Please design the window that closes the lamp room under each motor of a small quadcopter. It lets the light out downward, holds the lamp board in place, and comes off by hand so that a screwdriver can reach the motor screws.

Heights are from the pod's flat underside, positive into the pod.
- Underside: flat out to 12.8 mm radius.
- Room: round, 21.8 mm across at the mouth, narrowing 1° a side.
- Two opposite windows in the room's wall: 4.8 mm wide, open upward from a sill at 9 mm. The wall's inner radius there is 10.7 mm. Nothing may rise above 14 mm.
- Lamp board: 21 mm disc, 0.8 mm thick, with two flats 16.8 mm apart facing the windows. Its underside sits at 2.5 mm, under fixed ribs at 3.35 mm. The lamps face down.

It works outdoors, from 0 to 40 °C, and is removed a few times in its life. We need 200,000 a year.

The part has to be clear, springy and cheap, so it is one polycarbonate moulding with its own snap hooks.

A flange of 24.4 mm diameter closes against the pod. A ring inside it rises 2.5 mm and holds the board's rim up under the ribs. The ring is cut away at the hooks, so they bend along their full length.

Each hook is about 4 mm wide and 1.3 mm thick at its root. Its barb has a flat face 11.2 mm from the axis, which catches the round wall's sill by 0.46 mm in the middle and by 0.63 mm at the corners. Bending 0.63 mm over about 9.7 mm strains it by 1.5 × 1.3 × 0.63 / 9.7² = 1.3%, which polycarbonate takes repeatedly. The barb slopes both ways, so a pull frees the cap without a tool. The board's flats leave room for the hooks to bend inward.

The window is 1.2 mm thick and stands 2.7 mm below the pod, which leaves 4 mm for the lamps. Forty-eight small flutes run round the flange. Two side cores form the undersides of the barbs.

CAD program (build123d, mm):

```python
"""Lamp cap, as it sits in the pod: z points up into the pod, whose flat underside is at z = 79. The hooks stand at +y and -y."""

import math
from functools import cache
from build123d import *

THIN = 1.2  # the window
DRAFT = 1.0
RIB_DRAFT = 0.6
POD_BOTTOM = 79
LAMP_ROOM_R = 10.9
SILL = 88
CAP_R, CAP_STEP, CAP_LOW_R, CAP_BOTTOM, CAP_FLUTES = 12.2, 77.8, 10.4, 76.3, 48
LAMP_Z, HOOK_W, HOOK_T, BARB = 81.5, 4, 1.15, 0.65  # the barbs have a ramp each way, so a cap pulls off for the motor screws


def lean(high, draft=DRAFT):
    return abs(high) * math.tan(math.radians(draft))


def rib(x, y, root, tip, long_x, long_y, draft=RIB_DRAFT):
    """A drafted rib along z, with these sizes at its tip."""
    more = 2 * lean(tip - root, draft)
    with BuildPart() as web:
        for z, grow in ((root, more), (tip, 0)):
            with BuildSketch(Plane.XY.offset(z)):
                with Locations((x, y)):
                    Rectangle(long_x + grow, long_y + grow)
        loft(ruled=True)
    return web.part


def block(x0, x1, y0, y1, z0, z1):
    with BuildPart() as box:
        with Locations(((x0 + x1) / 2, (y0 + y1) / 2, (z0 + z1) / 2)):
            Box(abs(x1 - x0), abs(y1 - y0), abs(z1 - z0))
    return box.part


def figure(points, inset=0):
    """A polygon, drawn in by inset; a third number rounds its corner."""
    flat = [p[:2] for p in points]
    if sum(a[0] * b[1] - a[1] * b[0] for a, b in zip(flat, flat[1:] + flat[:1])) < 0:
        flat.reverse()
    with BuildSketch() as sketch:
        Polygon(*flat, align=None)
        if inset:
            offset(amount=-inset, kind=Kind.INTERSECTION, mode=Mode.REPLACE)
        for x, y, r in (p for p in points if len(p) > 2 and p[2] > inset):
            fillet(sketch.vertices().sort_by_distance((x, y, 0))[0], r - inset)
    return sketch.sketch


def turned(points):
    """A profile of (radius, z) revolved about z."""
    with BuildPart() as round_part:
        with BuildSketch(Plane.XZ):
            add(figure(points))
        revolve(axis=Axis.Z)
    return round_part.part


@cache
def make_lamp_cap():
    face, ring = LAMP_ROOM_R - 0.35, LAMP_ROOM_R - 0.2
    with BuildPart() as cap:
        add(turned([(0, CAP_BOTTOM), (CAP_LOW_R - 0.2, CAP_BOTTOM, 0.7), (CAP_LOW_R + 0.2, CAP_STEP), (CAP_R - 0.2, CAP_STEP, 0.5), (CAP_R, POD_BOTTOM), (ring, POD_BOTTOM),
                    (ring - 0.1, LAMP_Z), (ring - 1.1, LAMP_Z), (ring - 1.5, CAP_BOTTOM + THIN, 0.5), (0, CAP_BOTTOM + THIN)]))
        with BuildSketch(Plane.XY.offset(CAP_STEP)):
            with PolarLocations(CAP_R + 0.1, CAP_FLUTES, 180 / CAP_FLUTES):
                Circle(0.42)
        extrude(amount=POD_BOTTOM - CAP_STEP, mode=Mode.SUBTRACT)
        add(block(-HOOK_W / 2 - 1.2, HOOK_W / 2 + 1.2, -CAP_R, CAP_R, POD_BOTTOM, LAMP_Z + 1), mode=Mode.SUBTRACT)
        with BuildPart() as hooks:
            with BuildSketch(Plane.YZ):
                add(figure([(face - HOOK_T - 0.15, POD_BOTTOM - 0.3), (face, POD_BOTTOM - 0.3), (face, SILL + 0.05), (face + BARB, SILL + 0.05 + BARB),
                            (face + BARB, SILL + 1), (face - 0.2, SILL + 2.8), (face - 0.7, SILL + 2.8), (face - HOOK_T + 0.05, SILL + 1.8)]))
            extrude(amount=HOOK_W, both=True)
            add(rib(0, 0, POD_BOTTOM - 1, SILL + 3.2, HOOK_W - 0.3, 3 * CAP_R), mode=Mode.INTERSECT)
            mirror(about=Plane.XZ)
    return cap.part


result = make_lamp_cap()
```
